A technician carries a 10 kg electrical box by a steel bow over its top, often in gloves. Design the soft covering for that bow. The lifting load is 300 N at most, indoors, 0 to 40 °C.

The bow is a strip 19 wide and 2.5 thick, bent into a wide U. Sizes in mm from the middle of the strip's thickness, at the top centre:

- The legs' outer faces are 220 apart, and the inside corner radius is 5.
- The box's flat top, 215 wide, lies 28.5 below.
- The upper rivets in the legs are 38.5 below; the legs lie against the box's sides from its top edge down.

The covering must not creep along the strip or turn on it, and fingers need as much of the space underneath as possible. One per box, 3,000 a year.

Finger space is short, so the covering has to be thin, and thin rubber only stays put if it is held by shape. I overmould TPE directly on the strip.

The coat is 1.5 mm all round. It runs round both corners and 10 mm down each leg, so it cannot slide along, and the flat strip inside stops it turning. It ends 18.5 mm above the box's top, clear of the sides and the rivets.

Over the middle 152 mm it swells by 1 mm above and below, with 4 mm ramps, which makes the hand's place 7.5 mm thick and 22 mm wide. That leaves about 25 mm for fingers, tight for a thick glove; a fatter grip would take more.

The mould parts along the middle of the strip's width, with 1° of draft to each side. The long edges are rounded to 1.5 mm where the hand closes on them.

CAD program (FreeCAD, mm):

```python
"""Grip."""

import math

import FreeCAD as App
import Part
from FreeCAD import Vector

WIDTH = 215
SIDE_X = WIDTH / 2
DRAFT = 1
STRAP_W, STRAP_T, STRAP_R = 19, 2.5, 5
HANDLE_LEG = 61
GRIP_COAT, GRIP_DROP, GRIP_SWELL, GRIP_SWELL_L, GRIP_RAMP = 1.5, 10, 1, 152, 4


def bow(drop, offset, y):
    """Outline under the bow, at an offset from the middle of the strap."""
    x = SIDE_X + STRAP_T / 2 + offset
    r = STRAP_R + STRAP_T / 2 + offset
    mid = r - r * math.sqrt(0.5)
    right_foot, left_foot = Vector(x, y, -drop), Vector(-x, y, -drop)
    right_side, left_side = Vector(x, y, offset - r), Vector(-x, y, offset - r)
    right_top, left_top = Vector(x - r, y, offset), Vector(r - x, y, offset)
    return Part.Wire([
        Part.LineSegment(right_foot, right_side).toShape(),
        Part.Arc(right_side, Vector(x - mid, y, offset - mid), right_top).toShape(),
        Part.LineSegment(right_top, left_top).toShape(),
        Part.Arc(left_top, Vector(mid - x, y, offset - mid), left_side).toShape(),
        Part.LineSegment(left_side, left_foot).toShape(),
        Part.LineSegment(left_foot, right_foot).toShape(),
    ])


def make_handle_bow():
    width = Vector(0, STRAP_W, 0)
    inside = Part.Face(bow(HANDLE_LEG, -STRAP_T / 2, -STRAP_W / 2)).extrude(width)
    outside = Part.Face(bow(HANDLE_LEG, STRAP_T / 2, -STRAP_W / 2)).extrude(width)
    return outside.cut(inside)


half_t, half_l = STRAP_T / 2 + GRIP_COAT, GRIP_SWELL_L / 2
half_w = STRAP_W / 2 + GRIP_COAT
inset = half_w * math.tan(math.radians(DRAFT))  # draft over half the width


def swell_outline(inset, y):
    """Outline of the swell, moved inwards by the inset."""
    # the ramps run on to a point inside the grip
    swell_t = half_t + GRIP_SWELL
    tip = half_l + GRIP_RAMP * swell_t / GRIP_SWELL
    tip -= inset * math.hypot(GRIP_RAMP, GRIP_SWELL) / GRIP_SWELL
    swell_t -= inset
    end = tip - GRIP_RAMP * swell_t / GRIP_SWELL
    swell = [(tip, 0), (end, swell_t), (-end, swell_t)]
    points = [Vector(x, y, z) for x, z in swell + [(-x, -z) for x, z in swell]]
    return Part.makePolygon(points + points[:1])


swell_body = Part.makeLoft(
    [swell_outline(0, 0), swell_outline(inset, -half_w)], True, True
)

outside = Part.makeLoft(
    [bow(GRIP_DROP, half_t, 0), bow(GRIP_DROP - inset, half_t - inset, -half_w)],
    True,
    True,
)
inside = Part.makeLoft(
    [
        bow(2 * GRIP_DROP, -half_t, 0),
        bow(2 * GRIP_DROP + inset, -half_t + inset, -half_w),
    ],
    True,
    True,
)
grip = outside.cut(inside).fuse(swell_body).removeSplitter()

side = min(grip.Faces, key=lambda f: f.CenterOfMass.y)
rim = [e for e in side.Edges if e.CenterOfMass.z > 1 - GRIP_DROP]
grip = grip.makeFillet(GRIP_COAT, rim)
grip = grip.fuse(grip.mirror(Vector(0, 0, 0), Vector(0, 1, 0))).removeSplitter()
grip = grip.cut(make_handle_bow()).removeSplitter()

result = grip
Part.show(result)
```
